This piece closes the underside of a servo against water jets and holds its circuit board; 200,000 are needed a year. Measured down from the rim and from the middle of the case, x toward the motor, it meets an aluminium sleeve 39.8 × 20.3 mm outside and 17.2 wide inside, from x = −18.35 to a half-round end about the motor at x = 17.5, with a 0.75 mm sealing cord between them; a notch in the sleeve's end away from the motor, 6 wide and 3.5 high over the rim, is filled by the lead's rubber strain relief; the 1 mm board, 16.5 wide, but 12.5 from x = −18 to −13.75 to clear two screws, lies flush with the rim from x = −18 to 0.2 with wires looping 4.5 mm below it; and a 17 mm motor at x = 8.9 reaches 2.9 mm down, its terminals 5.5. Four 2 mm screws with 3.8 mm heads, 1.7 high, pass upward at x = ±17.2, y = ±7.4, each with a 1.9 × 0.5 O-ring under its head, and the whole must go through a 41 × 21 mm opening and end within 11 mm of the rim.

A tray 8 mm deep holds the motor's terminals and the board's wires over a 1.3 mm floor. It is injection moulded in glass-filled PBT, parted at the rim. Outside it measures 40 × 20.5 mm, which passes the opening.

The cord lies in a groove 0.95 wide and 0.55 deep, so closing the case squeezes it by 27%, and the groove keeps it in place until then. The hollow widens to a 17.2 mm round for the motor.

Two of the corner posts and two wall ribs carry the board 1 mm below the rim. Four further ribs rise 1.5 mm into the sleeve, with 0.1 mm of play, and locate the cover crosswise. Lengthwise the screws hold it, with 0.1 mm of play in their 2.2 mm holes.

The sole's corners are notched 1.8 mm high, so the screw heads do not stand out below. Each O-ring sits in a 0.4 mm deep seat, which squeezes its 0.5 mm cord by 20%.

The model, in CadQuery:

```python
"""Bottom cover. Its underside lies on z = 0 and its rim at z = 8; the band is the aluminium sleeve."""

import math
import cadquery as cq

LENGTH, WIDTH, CORNER = 40, 20.5, 1.5
BAND_Z0 = 8
OUTPUT_X = -10
DRAFT, CORE_DRAFT = 1, 0.6
WALL = 1.3
LEAD_IN = 0.3
ROOM_L = 37.3
ROOM_W = 17.8
SCREW_X = 17.2
SCREW_Y = 7.4
SCREW_HOLE = 2.2
LIP = 0.45
REBATE = 0.55
EDGE_R = 0.35
BAND_INSET, BAND_WALL = 0.1, 1.55
BAND_RIB_X = -4.8
BAND_RIB_H = 1
SOLE_H, SOLE_NOTCH_R, POST_R = 1.8, 2.3, 2.1
TRAY_L, TRAY_W = 36.2, 16.7  # its inside
RING_SEAT_D = 3.2
RING_SEAT_H = 0.4
LOCATOR_X, LOCATOR_W, LOCATOR_T = -14.4, 1.2, 0.9  # ribs that locate it in the band


class Gear:
    def __init__(self, module, teeth):
        self.module = module
        self.teeth = teeth


MOTOR_PINION, WHEEL_1 = Gear(0.3, 10), Gear(0.3, 46)
PINION_3, OUTPUT_WHEEL = Gear(0.5, 10), Gear(0.5, 32)
CENTRE_X = OUTPUT_X + PINION_3.module * (PINION_3.teeth + OUTPUT_WHEEL.teeth) / 2
MOTOR_X = CENTRE_X + WHEEL_1.module * (MOTOR_PINION.teeth + WHEEL_1.teeth) / 2
END_PLAY = 0.1
DECK_PLAY = 0.05
DECK_L, DECK_W = ROOM_L - 2 * DECK_PLAY, ROOM_W - 2 * DECK_PLAY
TAB_H = 1.5
TAB_PLAY = 0.1
MOUNT_Z = 23.1  # the motor's upper face
MOTOR_L = 18
BOARD_T = 1
BOARD_X1 = 0.2
BOARD_Z = BAND_Z0 - BOARD_T
BAND_W = WIDTH - 2 * BAND_INSET
BORE_W = BAND_W - 2 * BAND_WALL
CORNERS = [(sx, sy) for sx in (-1, 1) for sy in (-1, 1)]
SCREWS = [(sx * SCREW_X, sy * SCREW_Y) for sx, sy in CORNERS]


def level(z):
    return cq.Workplane("XY", origin=(0, 0, z))


def rounded_rect(z, length, width, radius):
    return level(z).rect(length - 2 * radius, width - 2 * radius).offset2D(radius)


def corner_pads(radius):
    """Squares that fill the corners of the case, rounded about the screws."""
    size = 10
    centres = [(sx * (SCREW_X - radius + size / 2), sy * (SCREW_Y - radius + size / 2)) for sx, sy in CORNERS]
    return level(0).pushPoints(centres).rect(size - 2 * radius, size - 2 * radius).offset2D(radius)


def core_spread(height):
    """What the core draft adds to each side over a height."""
    return height * math.tan(math.radians(CORE_DRAFT))


cover = (
    rounded_rect(BAND_Z0, LENGTH, WIDTH, CORNER)
    .extrude(SOLE_H - BAND_Z0, taper=DRAFT)
    .faces("<Z")
    .edges()
    .fillet(EDGE_R)
)

# Bevelled sole, notched at the corners for the screw heads
sole = level(SOLE_H).rect(LENGTH - 3 * EDGE_R, WIDTH - 3 * EDGE_R).extrude(-SOLE_H, taper=38)
cover = cover.union(sole).cut(corner_pads(SOLE_NOTCH_R).extrude(SOLE_H))

# Hollow, widened round the motor's tail
hollow = (
    level(BAND_Z0)
    .rect(TRAY_L, TRAY_W)
    .extrude(WALL - BAND_Z0, taper=CORE_DRAFT)
    .faces("<Z")
    .edges()
    .chamfer(0.4)
)
motor_tail = (
    level(BAND_Z0)
    .center(MOTOR_X, 0)
    .circle(BORE_W / 2)
    .extrude(MOUNT_Z - MOTOR_L - LEAD_IN - BAND_Z0, taper=CORE_DRAFT)
)
posts = corner_pads(POST_R + core_spread(BOARD_Z)).extrude(BOARD_Z, taper=CORE_DRAFT)
hollow = (
    hollow.union(motor_tail)
    .cut(corner_pads(SOLE_NOTCH_R + WALL).extrude(SOLE_H + WALL))
    .cut(posts)
)
cover = cover.cut(hollow)

# Groove of the gasket
groove = rounded_rect(BAND_Z0, LENGTH - 2 * LIP, WIDTH - 2 * LIP, CORNER - LIP).extrude(-REBATE)
deck = rounded_rect(BAND_Z0, DECK_L, DECK_W, LIP).extrude(-REBATE)
cover = cover.cut(groove.cut(deck))

# Wall ribs: two carry the board, four reach on into the band
side_y = BORE_W / 2 - TAB_PLAY
ledge_w = BAND_RIB_H - TAB_PLAY
ledges = [(BAND_RIB_X, side * (side_y - ledge_w / 2)) for side in (-1, 1)]
locators = [
    (x, side * (side_y - LOCATOR_W / 2))
    for x in (BOARD_X1 + END_PLAY + LOCATOR_T / 2, LOCATOR_X)
    for side in (-1, 1)
]
rib_h = BOARD_Z - WALL
spread = 2 * core_spread(rib_h)
ledge_ribs = (
    level(WALL)
    .pushPoints(ledges)
    .rect(LOCATOR_T + spread, ledge_w + spread)
    .extrude(rib_h, taper=CORE_DRAFT)
)
locator_ribs = (
    level(WALL)
    .pushPoints(locators)
    .rect(LOCATOR_T + spread, LOCATOR_W + spread)
    .extrude(rib_h, taper=CORE_DRAFT)
)
locator_tabs = (
    level(BOARD_Z)
    .pushPoints(locators)
    .rect(LOCATOR_T, LOCATOR_W)
    .extrude(BOARD_T + TAB_H, taper=DRAFT)
)
cover = cover.union(ledge_ribs).union(locator_ribs).union(locator_tabs)

screw_holes = level(SOLE_H).pushPoints(SCREWS).circle(SCREW_HOLE / 2).extrude(BAND_Z0 - SOLE_H)
ring_seats = level(SOLE_H).pushPoints(SCREWS).circle(RING_SEAT_D / 2).extrude(RING_SEAT_H)
cover = cover.cut(screw_holes).cut(ring_seats)

result = cover
```
